A gas spring that helps to lift a robot's forearm pushes on a cast fork through this pin, with up to 30 kN, and its eye rocks as the arm moves. Measured inward from the floor of a recess 80 mm wide and 8 mm deep in the near lug, that lug ends at 18 mm, the spring's 36 mm wide eye is centred at 40 mm, and the far lug starts at 62 mm; the 25 mm hole is blind and 99 mm deep, and two M5 threads lie on a 38 mm circle in the recess. Nothing may stand out of the recess, dust and splash reach the fork, and the yearly need is 150.

Because the far hole is blind, the pin must go in and be held from the near side. It gets a head 76 mm across and 5 mm thick, with two holes for M5 button screws. Head and screws together stay within the 8 mm recess.

The shank is 24.96 mm thick and 96 mm long, so it sits 34 mm deep in the far lug and stops 3 mm short of the bottom. Each lug takes 15 kN. Reckoned from the middle of the near lug to the middle of half the eye, the lever is 22 mm. The bending moment is 330 N m, or 216 MPa in the shank. That calls for 42CrMo4. The pin is turned, then hardened and ground where the eye and lugs bear. A 1 mm chamfer leads it in.

With a plain head, the pin couldn't be drawn out again to change the spring: the far hole is blind, the sunk head leaves nothing to grip, and splash may rust the shank fast. So there is an M8 thread in the middle of the head, 16 mm deep, for a puller. Its drilling ends 17 mm down the shank, within the near lug, well short of the highest bending stress. The thread is filled with grease, so that splash doesn't rust it too.

The part in CadQuery (millimetres):

```python
"""Clevis pin. z = 0 is the head's underside, which lies on the recess's floor; the shank points inward, to -z."""

import math
import cadquery as cq

PLAY = 0.04
M5_CLEAR = 5.5
M8_PITCH, M8_CORE = 1.25, 6.8
SPRING_PIN_D = 25
CLEVIS_PIN = (76, 5, 96)
PIN_BOLTS = (5, 38, 2)  # through the pins' heads
PULLER = (8, 16)  # thread in the middle of the head, and its depth: it draws the pin out of its blind hole

head, high, length = CLEVIS_PIN
_, bolt_circle, bolt_count = PIN_BOLTS
tap, thread = PULLER

shank = (
    cq.Workplane("XY")
    .circle((SPRING_PIN_D - PLAY) / 2)
    .extrude(-length)
    .faces("<Z")
    .edges()
    .chamfer(1)
)

pin = (
    cq.Workplane("XY")
    .circle(head / 2)
    .extrude(high)
    .faces(">Z")
    .edges()
    .chamfer(1)
    .faces("<Z")
    .edges()
    .chamfer(0.5)
    .union(shank)
)

pin = (
    pin.faces(">Z")
    .workplane(origin=(0, 0, high))
    .polarArray(bolt_circle / 2, 0, 360, bolt_count)
    .hole(M5_CLEAR)
)

depth = math.ceil(thread + 3 * M8_PITCH)
drill = M8_CORE / 2
puller_hole = (
    cq.Workplane("XZ", origin=(0, 0, high))
    .polyline([
        (0, -depth - drill / math.tan(math.radians(59))),
        (drill, -depth),
        (drill, -thread),
        (tap / 2, -thread),
        (tap / 2, 0),
        (0, 0),
    ])
    .close()
    .revolve(360, (0, 0, 0), (0, 1, 0))
)

result = pin.cut(puller_hole)
```
